This elbow holds a robot arm's J3 and J4 drives and carries its forearm (1,000 a year). From J3's axis (y) in the middle plane, x forward, z up, in mm: J3's reducer at y −92 (148 pilot, twelve M8 on 168) and motor at y −34 (95 pilot, four M6 on 115, 52 shaft seal); a motor cover at y 68 (six M4 on 188); on J4's axis, along x at z 140, a drive at x −82 (110 pilot, six M5 on 128), a cover over it (four M5 on 134) and a bearing ring at x 184 (88 spigot, six M5 on 100) with an 85 drum behind; a hatch at x 78, y −77, z 140 (four M4 on 98×70); and at x 96, z 219 the 5 mm foot of a hose arm, with a valve on it at z 224 (four M5 on 50×56 through both). J3 drives with up to 1,350 N m; dust must stay out and mass low.

Two drives cross here at right angles, so the housing is two round shells: a barrel of 204 mm across J3 and a tube of 152 mm along J4, joined by a hollow web 84 mm wide. Closed shells carry the forearm's bending and twist with walls from 5 mm up, and keep dust out.

Low mass and 1,000 a year point to A356, gravity die cast on a sand core and treated to T6. The faces have 2.5 mm of stock, and the barrel 2 degrees of draft.

Between J3's motor and reducer stands a 20 mm wall. It takes the motor's pilot, the shaft seal and M6 threads 12 mm deep. The reducer's M8 threads are 18 mm deep, over twice their diameter, because aluminium strips sooner than steel. Under the valve the core hollows the pad between its four threads, so that no thick lump freezes last. The hatch opening is 94 × 60 mm, enough to lay and tie leads by hand.

The part in build123d (millimetres):

```python
"""Elbow housing."""

import math
from functools import cache
from types import SimpleNamespace as Sizes
from build123d import *

def circle(diameter, count, start=0.0):
    """Points evenly spaced on a bolt circle."""
    return [polar(diameter / 2, start + 360 * k / count) for k in range(count)]


def polar(radius, angle):
    return radius * math.cos(math.radians(angle)), radius * math.sin(math.radians(angle))


def corners(width, height):
    return [(sx * width / 2, sy * height / 2) for sx, sy in ((1, 1), (-1, 1), (-1, -1), (1, -1))]


ROLL_Z = 140
DRAFT, IRON_STOCK, ALU_STOCK, LEAD_IN, EDGE = 2, 4, 2.5, 0.5, 0.3
BREAK = 0.5  # on cut edges that a hand meets
PITCH = {3: 0.5, 4: 0.7, 5: 0.8, 6: 1, 8: 1.25, 10: 1.5, 12: 1.75, 16: 2}  # ISO 261
DRILL_POINT = 0.3  # the length of a 118 degree point, over the diameter
MARK, MARK_DEEP = 3, 1  # two dimples face each other across each joint at its zero
MID_MOTOR = Sizes(square=100, diagonal=132, flange=10, pilot=95, pilot_high=3, bolts=circle(115, 4, 45), screw=6, shaft=19, shoulder=6, tip=45,
                  frame=70, brake=30, encoder=48, cap=76, rotor=60, key=(6, 28), key_at=26, end_screw=6, end_thread=18, flats=(38, 32))
J3_REDUCER = Sizes(flange=183, thick=20, bolts=circle(168, 12, 15), screw=8, body=148, depth=32, output=124, face=38, bore=37,
                   out_bolts=circle(86, 10, 18), out_screw=10, dowel=(43, 0), groove=58, hub=35, stem=20, gear_screw=50)
RING_LEAD_IN = 1
J3_SEAL = (35, 52, 7)
GREASE_PLUG = Sizes(d=10, pitch=1, long=7, high=1)  # DIN 906 M10 x 1
VALVE = Sizes(long=70, wide=44, high=44, foot=6, bolts=corners(50, 56), barb=25, port=25, coil=30)
ARM_FACE = -130
J3_SEAT_Y = ARM_FACE + J3_REDUCER.face
BARREL_R, BARREL_LEFT, BARREL_ROOM, ELBOW_WALL = 102, 68, 88, 7
J3_MOTOR_Y, J3_WALL_Y, J3_GREASE = -34, -54, circle(118, 2)
CAP_BOLTS = circle(188, 6, 30)
ROLL_R, ROLL_BACK, NOSE_R, NOSE_X = 76, -82, 57, 184
WEB, WEB_HALF = [(0, -36, 0), (72, -36, 0), (116, 30, 160), (172, 96, 30), (172, 140, 0), (0, 140, 0)], 42
VALVE_AT = (96, 0, 219)
VALVE_PAD_SIDE = 74
VALVE_SPOT, VALVE_LAND, VALVE_BEVEL = 108, (VALVE.long, 73, 6), 2
VALVE_POCKET = [(29, 20.5, 4), (17.5, 20.5, 6), (17.5, 29, 2)]  # the core hollows the pad between its four threads
FLANK_THREADS = Sizes(x=(-72, 18), angle=25, size=8, deep=9, boss=18)  # on the roll housing's left, for the user's equipment
HAND_HOLE, HAND_HOLE_AT = (92, 58), (78, -77, ROLL_Z)  # the wrist leads are laid and tied through it
HAND_COVER, HAND_BOLTS, HAND_ROUND = (112, 84), corners(98, 70), 5  # the pad is cast round, so that facing leaves it a blunt edge
DRUM = Sizes(r=42.5, tray=40.5, lip=31, lip_thick=3, margin=9, collar=12, window=(62, 44), corner=8)  # the wrist leads roll between it and the roll shaft
MOUNT_D = 110
MOUNT_BOLTS, REAR_BOLTS = circle(128, 6), circle(134, 4, 45)
LEAD_WAY = Sizes(wide=32, high=15, corner=6.5, r=63, deep=24)  # passes the J4 power plug beside the encoder lead
NOSE_BOLTS = circle(100, 6, 30)
NOSE_BORE, NOSE_SPIGOT, NOSE_LAND = 88, 12, 27  # the nose ring's spigot holds the roll bearing
UP, DOWN, LEFT, RIGHT, FRONT, BACK = (0, 0, 1), (0, 0, -1), (0, 1, 0), (0, -1, 0), (1, 0, 0), (-1, 0, 0)
CUT = Mode.SUBTRACT


def facing(way, x=0.0, y=0.0, z=0.0):
    """The plane through a point that looks one of the six ways."""
    return Plane((x, y, z), x_dir=LEFT if way[0] else FRONT, z_dir=way)


def turn(plane, angle):
    return Plane(plane.location * Rot(0, 0, angle))


def within(plane, inner):
    return Plane(plane.location * inner.location)


def lean(depth):
    return abs(depth) * math.tan(math.radians(DRAFT))


def outline(points):
    """A sketch through corners (u, v) or (u, v, radius)."""
    way = 1 if sum(a[0] * b[1] - a[1] * b[0] for a, b in zip(points, [*points[1:], points[0]])) > 0 else -1
    with BuildSketch() as sketch:
        with BuildLine():
            Polyline(*[p[:2] for p in points[::way]], close=True)
        make_face()
        for u, v, radius in (p for p in points if len(p) > 2 and p[2]):
            fillet(sketch.vertices().sort_by_distance((u, v, 0))[0], radius)
    return sketch.sketch.face()


def rounded(width, height, radius, u=0.0, v=0.0):
    return outline([(u + a, v + b, radius) for a, b in corners(width, height)])


def quartered(points, u=0.0):
    """A sketch that is symmetric both ways, from the corners of its first quarter."""
    return outline([(u + su * a, sv * b, radius) for su, sv in corners(2, 2) for a, b, radius in points[::int(su * sv)]])


def discs(points, diameter):
    with BuildSketch() as sketch:
        with Locations(*points):
            Circle(diameter / 2)
    return sketch.sketch


def spin(profile, plane=Plane.XY, mode=Mode.ADD):
    """Revolves (radius, height) corners about the plane's normal."""
    return revolve(Plane(plane.origin, plane.x_dir, -plane.y_dir) * outline(profile), Axis(plane.origin, plane.z_dir), mode=mode)


def pad(sketch, plane, high, mode=Mode.ADD, taper=0.0):
    """Extrudes a sketch from the plane, along its normal or against it."""
    return extrude(plane * sketch, amount=abs(high), dir=plane.z_dir * math.copysign(1, high), taper=taper, mode=mode)


def drill(plane, points, diameter, depth):
    pad(discs(points, diameter), plane, -depth, CUT)


def spot(plane, points, diameter, high=IRON_STOCK + 4):
    """Machines a round face down to the plane."""
    pad(discs(points, diameter), plane, high, CUT)


def seat(plane, diameter, depth, lead_in=LEAD_IN):
    """A fitting bore with its lead-in."""
    r = diameter / 2
    spin([(0, 0), (r + lead_in, 0), (r, -lead_in), (r, -depth), (0, -depth)], plane, CUT)


def flats_in(part, plane):
    return part.faces().filter_by(GeomType.PLANE).filter_by(lambda face: face.normal_at().dot(plane.z_dir) > 0.9999 and abs(plane.to_local_coords(face.center()).Z) < 0.01)


def break_edges(part, *planes):
    """Chamfers the rim of each flat that lies in one of the planes, for the hand and for the coat."""
    chamfer([edge for plane in planes for flat in flats_in(part, plane) for edge in flat.outer_wire().edges()], BREAK)


def pointed_hole(plane, diameter, depth):
    spin([(0, 1), (diameter / 2, 1), (diameter / 2, -depth), (0, -depth - DRILL_POINT * diameter)], plane, CUT)


def tap(plane, points, size, depth, pitch=None):
    """Blind threads, with the core hole three pitches deeper."""
    pitch = pitch or PITCH[size]
    drill(plane, points, size, depth)
    drill(plane, points, round(size - pitch, 1), depth + 3 * pitch)


def zero_marks(*planes):
    for plane in planes:
        pointed_hole(plane, MARK, MARK_DEEP)


CENTRE = [(0, 0)]


def slab(sketch, left, right, edge, y=0.0):
    """A side outline (x, z) drawn out both ways from the parting at y, with draft and rounded edges."""
    with BuildPart() as body:
        for high, flip in ((left, True), (right, False)):
            if high:
                pad(sketch, Plane.XY, high, taper=DRAFT)
                if edge:
                    fillet(body.faces().sort_by(Axis.Z)[-1].edges(), min(edge, high - 1))
                if flip:
                    mirror(about=Plane.XY, mode=Mode.REPLACE)
    return facing(RIGHT, y=y) * body.part


def motor_seat(plane, motor, seal, wall):
    """Pilot and threads of a main motor, and the lip seal of its input gear."""
    seat(plane, motor.pilot, motor.pilot_high + 1)
    tap(plane, motor.bolts, motor.screw, 2 * motor.screw)
    seat(plane.offset(-motor.pilot_high - 1), seal[1], seal[2] + 3)
    drill(plane, CENTRE, seal[0] + 8, wall)


J3_SEAT, J3_MOTOR, CAP_FACE = facing(RIGHT, y=J3_SEAT_Y), facing(LEFT, y=J3_MOTOR_Y), facing(LEFT, y=BARREL_LEFT)
J4_AXIS, ROLL_REAR, NOSE_FACE = facing(FRONT, z=ROLL_Z), facing(BACK, ROLL_BACK, 0, ROLL_Z), facing(FRONT, NOSE_X, 0, ROLL_Z)
HAND_FACE, ELBOW_MARK = facing(RIGHT, *HAND_HOLE_AT), facing(BACK, -99, -82)
DRUM_WAY = 2 * (DRUM.r + EDGE)
FLANK_SEATS = [within(turn(J4_AXIS, FLANK_THREADS.angle), facing(FRONT, ROLL_R, 0, x)) for x in FLANK_THREADS.x]


@cache
def elbow_skin():
    left, right, back, front = BARREL_LEFT + ALU_STOCK, J3_SEAT_Y - ALU_STOCK, ROLL_BACK - ALU_STOCK, NOSE_X + ALU_STOCK
    with BuildPart() as skin:
        spin([(0, back - lean(ROLL_R)), (ROLL_R, back), (ROLL_R, 84, 150), (NOSE_R, 166, 100), (NOSE_R, front), (0, front + lean(NOSE_R))], Plane(J4_AXIS.origin, UP, FRONT))
        add(slab(outline(WEB), WEB_HALF, WEB_HALF, 26))
        fillet(skin.edges(Select.NEW), 30)
        spin([(0, left), (BARREL_R - lean(left), left), (BARREL_R, 0), (BARREL_R - lean(right), right, 5), (0, right)], Plane((0, 0, 0), DOWN, LEFT))
        fillet(skin.edges(Select.NEW), 8)
        add(slab(rounded(HAND_COVER[0] + 4, HAND_COVER[1] + 4, 10, HAND_HOLE_AT[0], ROLL_Z), 0, -HAND_HOLE_AT[1] + ALU_STOCK - 40, HAND_ROUND, -40))
        add(slab(rounded(VALVE_PAD_SIDE, 50, 6, VALVE_AT[0], VALVE_AT[2] - 21), VALVE_PAD_SIDE / 2, VALVE_PAD_SIDE / 2, 3))
    return skin.part


@cache
def elbow_room():
    """Motor room, grease room, roll tunnel and the hollow web."""
    bore, r = J3_REDUCER.body / 2 - ALU_STOCK, ROLL_R - ELBOW_WALL
    rear, nose = MOUNT_D / 2 - ALU_STOCK, DRUM.r - ALU_STOCK
    with BuildPart() as room:
        spin([(0, ROLL_BACK - 36), (rear, ROLL_BACK - 34), (rear, ROLL_BACK + 18, 3), (r, ROLL_BACK + 18, 5), (r, 83, 140), (NOSE_R - ELBOW_WALL + 2, NOSE_X - NOSE_LAND, 5),
              (nose, NOSE_X - NOSE_LAND, 2), (nose, NOSE_X + 34), (0, NOSE_X + 36)], J4_AXIS)
        pad(discs(VALVE.bolts, 14), facing(UP, *VALVE_AT), -19, CUT)
        drill(FLANK_SEATS[1], CENTRE, FLANK_THREADS.boss, FLANK_THREADS.boss)
        pad(quartered(VALVE_POCKET), facing(UP, *VALVE_AT).offset(-5), -24)
        pad(rounded(*HAND_HOLE, 8), HAND_FACE.offset(24), -54, taper=-DRAFT)
        spin([(0, BARREL_LEFT + 34), (BARREL_ROOM - 1, BARREL_LEFT + 34), (BARREL_ROOM, BARREL_LEFT), (BARREL_ROOM - 3, J3_MOTOR_Y + ALU_STOCK, 8), (18, J3_MOTOR_Y + ALU_STOCK), (18, J3_WALL_Y),
              (bore - 1, J3_WALL_Y, 4), (bore, J3_SEAT_Y), (bore - 1, J3_SEAT_Y - 30), (0, J3_SEAT_Y - 30)], Plane((0, 0, 0), DOWN, LEFT))
        with BuildPart():
            add(slab(outline([(0, 0), (82, 0), (110, 36, 160), (162, 96, 22), (162, 140), (0, 140)]), WEB_HALF - ELBOW_WALL, WEB_HALF - ELBOW_WALL, 19))
            drill(J3_MOTOR.offset(ALU_STOCK), CENTRE, MID_MOTOR.diagonal + 12, 10)  # the motor's seat keeps its stock all round
    return room.part


with BuildPart() as elbow:
    add(elbow_skin())
    add(elbow_room(), mode=CUT)
    spot(J3_SEAT, CENTRE, 2 * BARREL_R)
    seat(J3_SEAT, J3_REDUCER.body, J3_REDUCER.depth + 1, RING_LEAD_IN)
    tap(J3_SEAT, J3_REDUCER.bolts, 8, 18)
    spot(CAP_FACE, CENTRE, 2 * BARREL_R)
    tap(CAP_FACE, CAP_BOLTS, 4, 10)
    spot(J3_MOTOR, CENTRE, MID_MOTOR.diagonal + 6, 4)
    motor_seat(J3_MOTOR, MID_MOTOR, J3_SEAL, J3_MOTOR_Y - J3_WALL_Y)
    drill(J3_MOTOR, J3_GREASE, GREASE_PLUG.d, J3_MOTOR_Y - J3_WALL_Y)
    spot(ROLL_REAR, CENTRE, 2 * ROLL_R + 2)
    seat(ROLL_REAR, MOUNT_D, 20)
    tap(ROLL_REAR, MOUNT_BOLTS + REAR_BOLTS, 5, 12)
    pad(rounded(LEAD_WAY.wide, 2 * LEAD_WAY.high, LEAD_WAY.corner, 0, LEAD_WAY.high / 2 - LEAD_WAY.r), ROLL_REAR, -LEAD_WAY.deep, CUT)
    spot(NOSE_FACE, CENTRE, 2 * NOSE_R + 4)
    seat(NOSE_FACE, NOSE_BORE, NOSE_SPIGOT + DRUM.collar)
    drill(NOSE_FACE, CENTRE, DRUM_WAY, NOSE_LAND + 1)
    tap(NOSE_FACE, NOSE_BOLTS, 5, 12)
    pad(rounded(HAND_COVER[0] + 6, HAND_COVER[1] + 6, 10), HAND_FACE, 20, CUT)
    tap(HAND_FACE, HAND_BOLTS, 4, 9)
    for plane in FLANK_SEATS:
        tap(plane, CENTRE, FLANK_THREADS.size, FLANK_THREADS.deep)
    zero_marks(ELBOW_MARK)
    spot(facing(UP, *VALVE_AT), CENTRE, VALVE_SPOT)
    tap(facing(UP, *VALVE_AT), VALVE.bolts, 5, 12)
    with BuildPart(mode=CUT):  # the valve pad's broken edge
        pad(discs(CENTRE, VALVE_SPOT), facing(UP, *VALVE_AT), -VALVE_BEVEL)
        pad(rounded(*VALVE_LAND), facing(UP, *VALVE_AT), -VALVE_BEVEL, CUT, -45)
    break_edges(elbow, J3_SEAT, NOSE_FACE)

result = elbow.part
```
